An electrical cabinet beside a doner grill needs a door that keeps out splashes and fat. Measure y back from the cabinet's front edge, z up from its floor, and x outward.
The cabinet is 312 mm deep and 776 high, and its face is at x 197. A welded frame round the opening (y 15 to 297, z 23 to 762) stands out to x 214, and should squeeze an 8 mm foam gasket on the door by 2.5 mm. Two hinges, at z 120 and 650, have 3 mm leaves that lie against the door's rear edge, at y 312. Two 22 mm quarter-turn locks sit at y 72, z 105 and 659. A main switch sits at y 84, z 237, with a 6 mm spindle and M4 screws on a 36 mm square. 200 a year.

The gasket sets the depth: 214 + 8 - 2.5 puts the door's inner face at x 219.5. A flat sheet would bow between the two locks and let the gasket open, so the door is a shallow tray. Its four walls are folded back 23 mm and stiffen it. They reach over the frame and end 1 mm from the cabinet's face, so a splash has to turn round the rim before it meets the gasket. The lower wall hangs 5 mm below the cabinet's floor, and water drips off it.

It is 1.5 mm stainless 304, laser-cut and folded, with the corners welded shut. The rear wall is flat, for the hinge leaves. The locks get 22.2 mm holes, and the switch a 10 mm hole for its spindle with four of 4.5 mm for its screws.

CAD program (CadQuery, mm):

```python
"""Cabinet door."""

import cadquery as cq

SKIN = 1.5  # covers and trays, stainless 304
BEND_RADIUS = 1.5  # inside
RELIEF = 0.5  # a flange stops so far short of its neighbour's bend
SEAM = 0.2  # gap in a corner that is welded shut
CLEAR = {3: 3.4, 4: 4.5, 5: 5.5, 6: 6.6, 8: 9}  # clearance holes, ISO 273 medium
CABINET_SIZE = (197, 312, 776)
DOOR_X, DOOR_DROP = (198, 221), 5
LOCKS, MAIN_SWITCH, MAIN_SWITCH_SCREW = [(72, z) for z in (105, 659)], (84, 237), 18


def block(x, y, z):
    """A box between two limits on each axis."""
    return cq.Workplane("XY", origin=(x[0], y[0], z[0])).box(
        x[1] - x[0], y[1] - y[0], z[1] - z[0], centered=False
    )


def inward(limits, d):
    return limits[0] + d, limits[1] - d


knuckle = SKIN + BEND_RADIUS  # how far the flat of a flange lies from the outside of a square bend
inset = knuckle + RELIEF
width, height = (0, CABINET_SIZE[1]), (-DOOR_DROP, CABINET_SIZE[2])
inside = (DOOR_X[0], DOOR_X[1] - SKIN)
flange = (DOOR_X[0], DOOR_X[1] - inset)

# the front with its top and bottom flanges
upright = (
    block(DOOR_X, inward(width, inset), height)
    .edges("|Y and >X").fillet(knuckle)
    .cut(
        block(inside, inward(width, inset), inward(height, SKIN))
        .edges("|Y and >X").fillet(BEND_RADIUS)
    )
)

# the front with its side flanges
across = (
    block(DOOR_X, width, inward(height, inset))
    .edges("|Z and >X").fillet(knuckle)
    .cut(
        block(inside, inward(width, SKIN), inward(height, inset))
        .edges("|Z and >X").fillet(BEND_RADIUS)
    )
)

door = upright.union(across)

# the flanges run on into the corners, which close for welding
for y in ((width[0], width[0] + SKIN), (width[1] - SKIN, width[1])):
    door = door.union(block(flange, y, inward(height, SKIN + SEAM)))
for z in ((height[0], height[0] + SKIN), (height[1] - SKIN, height[1])):
    door = door.union(block(flange, inward(width, SKIN + SEAM), z))

result = (
    door.copyWorkplane(cq.Workplane("YZ", origin=(DOOR_X[1], 0, 0)))
    .pushPoints(LOCKS).hole(22.2, SKIN)
    .pushPoints([MAIN_SWITCH]).hole(10, SKIN)
    .center(*MAIN_SWITCH)
    .rarray(2 * MAIN_SWITCH_SCREW, 2 * MAIN_SWITCH_SCREW, 2, 2).hole(CLEAR[4], SKIN)
)
```
